The camera head of an outdoor robot needs a top cover that also shrouds its two side cameras.

Datum: the flat top of the camera frame, midway between two 4 mm holes that lie 52 mm apart across the machine. The frame's top is 5 mm thick and can be reached from below.

- Side cameras: faces centred 102.5 mm to each side, 22 mm rearward and 2 mm below the datum, looking outward and 19° to the rear. Each housing is 24.4 mm wide and reaches from 15.5 mm below to 12.5 mm above the datum. Their view must stay free.
- Camera leads cross the frame up to 11.5 mm above it.
- The covers below end 0.6 mm above the datum. Beside the cameras their edge drops to between 19 and 38 mm below it.
- The cameras are sealed by themselves, and so is the frame, except at the two 4 mm holes, which open into its dry inside.
- Sun, rain, hosing, branches.
- 3,000 a year.

The cap keeps off sun and branches but seals nothing, so a plain shell does. I mould it in ASA, which stands sunlight without paint, with 2.5 mm walls. The ears are thinner: the draft on both their faces takes them from a little over 2 mm under the roof to 1.2 mm at the lowest tip. A branch can catch that tip, so I try it on the first mouldings and thicken the ears inward if it cracks.

The roof has a shallow valley in the middle, 16 to 22 mm above the frame, which clears the leads. It rises to 28 mm at the two horns. From each horn an ear hangs down round the side camera and follows the sloping edge of the cover below with a small gap.

Each camera looks out through a slot 25 to 27 mm wide. The slot is open at the bottom, so the cap drops over cameras that are already fitted, and the mould opens straight up and down without side cores.

Two bosses stand on the frame's holes. They take 3.5 mm thread-forming screws from below. Their holes are blind, so no screw shows on top and no water enters through the roof. Water that gets under the cap can still reach the frame's holes, so each screw needs an O-ring under its head.

The part in FreeCAD (millimetres):

```python
"""Head cap, drawn in the machine's place: x is its left, y points rearward, z up. The brief's datum lies at (0, -638, 316)."""

import math
import FreeCAD as App
import Part
from FreeCAD import Vector

DRAFT = 1.0
WALL = 2.5
COVER = 3.5
BROW_Z = 317
HEAD_FRAME_TOP = 316
EAR_PLAN, EAR_SEAM = [(70, -682), (107, -637), (108, -632), (97, -600), (74, -600)], [(78, -670, 282), (107, -634, 297), (98, -600, 299)]
CAP_SCREWS = [(26, -638)]
UP, DOWN = Vector(0, 0, 1), Vector(0, 0, -1)


def tan(degrees):
    return math.tan(math.radians(degrees))


def both(points):
    """The points and their mirror images in the middle plane."""
    return [*points, *((-p[0], *p[1:]) for p in points if p[0])]


def other_side(shape):
    return shape.mirror(Vector(0, 0, 0), Vector(1, 0, 0))


def facet(a, b, c, inside=(0, -640, 320)):
    """The plane through three corners, facing away from a point inside the body."""
    a = Vector(*a)
    normal = (Vector(*b) - a).cross(Vector(*c) - a).normalize()
    return a, (normal if normal.dot(a - Vector(*inside)) > 0 else normal * -1)


def carved(planes, radius=0.0, wall=0.0):
    """The body behind all the planes, its edges rounded. With a wall: the room inside it; a negative wall grows it."""
    solid = Part.makeBox(2000, 2000, 2000, Vector(-1000, -1000, -1000))
    for point, normal in planes:
        outside = Part.makeBox(6000, 6000, 3000, Vector(-3000, -3000, 0))
        outside.Placement = App.Placement(point - normal * (radius or wall), App.Rotation(UP, normal))
        solid = solid.cut(outside).Solids[0]
    return Part.makeSolid(solid.makeOffsetShape(radius - wall, 1e-4)) if radius else solid


def cone(at, d, height, draft=DRAFT):
    """A round boss or core pin, d across at its root, narrowing by the draft; a negative draft widens it."""
    return Part.makeCone(d / 2, d / 2 - height * tan(draft), height, at, UP)


def pad(points, z0, z1, draft=DRAFT):
    """A counterclockwise outline drawn at z0 and raised or sunk to z1, narrowing by the draft; a negative draft widens it."""
    flat = [Vector(x, y, 0) for x, y in points]
    shift = abs(z1 - z0) * tan(draft)
    near, far = [], []
    for k, p in enumerate(flat):
        a = (p - flat[k - 1]).normalize()
        b = (flat[(k + 1) % len(flat)] - p).normalize()
        near.append(p + UP * z0)
        far.append(p + UP.cross(a + b) * (shift / (1 + a.dot(b))) + UP * z1)
    loops = [near, far, *([near[k - 1], near[k], far[k], far[k - 1]] for k in range(len(flat)))]
    faces = [Part.Face(Part.makePolygon([*loop, loop[0]])) for loop in loops]
    return Part.makeSolid(Part.makeShell(faces))


def pilot(at, screw, depth):
    """The cored hole for a thread-forming screw."""
    return cone(at - UP * 0.5, 0.8 * screw + 0.1, depth + 0.5, 0.6)


def level(z, up=True):
    return Vector(0, 0, z), (UP if up else DOWN)


def paired(planes):
    """The planes and their mirror images."""
    return [*planes, *((Vector(-p.x, p.y, p.z), Vector(-n.x, n.y, n.z)) for p, n in planes)]


SEAM = facet(*EAR_SEAM, (90, -630, 200))
EAR = App.Placement(Vector(102.5, -616, 314), App.Rotation(Vector(-11, 32, 0), UP, Vector(32, 11, 0), "ZXY"))  # the side camera looks along its z

planes = [level(344), facet((0, -692, BROW_Z), (1, -692, BROW_Z), (0, -673, 333)), facet((0, -594, BROW_Z), (1, -594, BROW_Z), (0, -599, 340)),
          *paired([facet((66, -692, BROW_Z), (115, -645, 335), (105, -641, 344)), facet((115, -645, 335), (101, -594, 336), (106, -641, 344))])]
above = (0, -640, 380)
valley = [facet((0, -598, 338), (1, -598, 338), (0, -673, 332), above), *paired([facet((58, -598, 338), (58, -673, 332), (90, -598, 345), above)])]
lip = [level(BROW_Z, False), *paired([facet((70, -600, BROW_Z), (70, -690, BROW_Z), (113, -645, 334), above)])]
seats = [Vector(x, y, HEAD_FRAME_TOP) for x, y in both(CAP_SCREWS)]


def room(wall):
    block = Part.makeBox(300, 150, 80 + wall, Vector(-150, -720, 270 - wall))
    return carved(planes, 3.5, wall).common(block).cut(carved(valley, 0, -wall))


strip = [*EAR_PLAN, *reversed([(72, -675.5), (104.6, -636), (105.4, -632.2), (95.3, -602.5), (74, -602.5)])]

cap = room(0).cut(room(WALL)).removeSplitter()
cap = cap.common(carved(lip)).removeSplitter()

ear = pad(strip, 345, 275, 0.6).common(room(1.2))
ear = ear.cut(carved([(SEAM[0] + SEAM[1] * 0.4, SEAM[1])]))
ear = ear.cut(carved([(Vector(0, -675.6, 280), Vector(0, 1, 0.1).normalize())]))
window = pad([(-13.6, -30), (13.6, -30), (12.6, 15), (-12.6, 15)], 4, -6, 0)
ear = ear.cut(window.transformed(EAR.toMatrix()))
cap = cap.fuse([*ear.Solids, *other_side(ear).Solids]).removeSplitter()

cap = cap.fuse([cone(p, 7.4, 17.5, -DRAFT) for p in seats]).removeSplitter()
cap = cap.cut([pilot(p, COVER, 16) for p in seats]).removeSplitter()

result = cap
Part.show(result)
```
